A quadcopter's battery lies on this tray, and its camera gimbal hangs beneath. Positions are from the craft's centre with the tray at its rear stop, x right and y rear. The pack, 42 × 135 mm and 270 g, lies along y from −28 to 107, on three foam pads at y 5, 48 and 92. Each is 22 mm wide, 14 mm long and 4 mm thick, to keep the pack off the 1.65 mm heads of the gimbal's screws. Two 6 mm posts on M3 screws at x ±8, y −31 stop its front; a 20 mm strap round pack and tray, at y 92, holds it. Four rail clamps stand on top, each with two 2.2 mm screws: x ±25 and ±35, at y −5.3 and 35.3. The gimbal, 315 g with its camera, hangs on M3 screws at x ±16, y 2 and 34. A hard climb multiplies all weights by 3.4. Leads pass close by, so edges must not conduct. 1,500 a year.

Everything mates on one level, so a flat plate does the job: 2 mm phenolic laminate, which is light, does not conduct and is routed in one setting without a mould.

The outline follows the loads. It is 77 mm wide at the rail clamps, narrows to 56 mm under the rear of the pack and tapers at the front past the two post screws, ending in a small crosspiece. The gimbal's screws lie within 8 mm of the clamp rows along the craft, so its 10.5 N in a climb (0.315 × 9.81 × 3.4) reaches the rails over a short piece of plate.

Two slots, 3.4 mm wide and 44 mm apart, pass the strap close beside the pack, so it pulls nearly straight down. Clamp holes are 2.4 mm and M3 holes 3.2 mm. Two 20 × 22 mm windows under the pack, between its pads, save about 1 g each, and a triangular window of about the same area and two slots lighten the nose. Corners are rounded at 1.6 mm, those of the two 20 × 22 mm windows at 5 mm.

The part in CadQuery (millimetres):

```python
"""Payload tray."""

import math

import cadquery as cq

SIDES = (1, -1)
M2_CLEAR = 2.4
M3_CLEAR = 3.2
CARBON_T = 2
RAIL_X = 30
HANGER_Y = (-42, 42)
HANGER_T = 4.4
HANGER_SCREW_X = 5
GROMMET_LIP = 1.5
TRIM = 30
CARRIER_T = 6
CARRIER_REAR = HANGER_Y[1] - HANGER_T / 2 - GROMMET_LIP - CARRIER_T / 2
CARRIER_Y = (TRIM - CARRIER_REAR, CARRIER_REAR)
TRAY_EDGE = ((14, -54), (14, -44), (5, -44), (8, -38), (25, -12), (38.5, -9), (38.5, 41), (28, 54), (28, 108))
TRAY_NOSE_WINDOW, TRAY_VENT, TRAY_SLOT_W = ((0, -40), (12, -4), (-12, -4)), ((10, -24.5), (18, -8)), 3.4
TRAY_WINDOW, TRAY_WINDOW_Y = (20, 22), (26, 70)
BATTERY, BATTERY_Y = (42, 135, 22), 39.5  # 3S 3300 mAh
SPACER_D = 6
STOP_X = 8
STRAP_W = 20
BATTERY_STRAP_Y = 92
BATTERY_STRAP_T = 2
GIMBAL_POSTS = ((16, 2), (-16, 2), (16, 34), (-16, 34))


def rounded(points, radius):
    return cq.Workplane("XY").polyline(points).close().extrude(CARBON_T).edges("|Z").fillet(radius)


CARRIER_HOLES = [(s * RAIL_X + k * HANGER_SCREW_X, y) for y in CARRIER_Y for s in SIDES for k in SIDES]
STOP_HOLES = [(s * STOP_X, BATTERY_Y - (BATTERY[1] + SPACER_D) / 2) for s in SIDES]
STRAP_SLOTS = [(s * (BATTERY[0] + BATTERY_STRAP_T) / 2, BATTERY_STRAP_Y) for s in SIDES]

(x0, y0), (x1, y1) = TRAY_VENT
vent_x, vent_y = (x0 + x1) / 2, (y0 + y1) / 2
vent_length = math.hypot(x1 - x0, y1 - y0) + TRAY_SLOT_W
vent_angle = math.degrees(math.atan2(y1 - y0, x1 - x0))

windows = (
    cq.Workplane("XY")
    .pushPoints([(0, y) for y in TRAY_WINDOW_Y])
    .rect(*TRAY_WINDOW)
    .extrude(CARBON_T)
    .edges("|Z")
    .fillet(5)
)

tray = (
    rounded([*TRAY_EDGE, *((-x, y) for x, y in TRAY_EDGE[::-1])], 1.6)
    .cut(rounded(TRAY_NOSE_WINDOW, 1.6))
    .cut(windows)
    .faces(">Z")
    .workplane(origin=(0, 0, 0))
    .pushPoints([(vent_x, vent_y)])
    .slot2D(vent_length, TRAY_SLOT_W, vent_angle)
    .pushPoints([(-vent_x, vent_y)])
    .slot2D(vent_length, TRAY_SLOT_W, -vent_angle)
    .cutThruAll()
    .pushPoints(STRAP_SLOTS)
    .slot2D(STRAP_W + TRAY_SLOT_W, TRAY_SLOT_W, 90)
    .cutThruAll()
    .pushPoints(CARRIER_HOLES)
    .hole(M2_CLEAR)
    .pushPoints([*GIMBAL_POSTS, *STOP_HOLES])
    .hole(M3_CLEAR)
)

result = tray
```
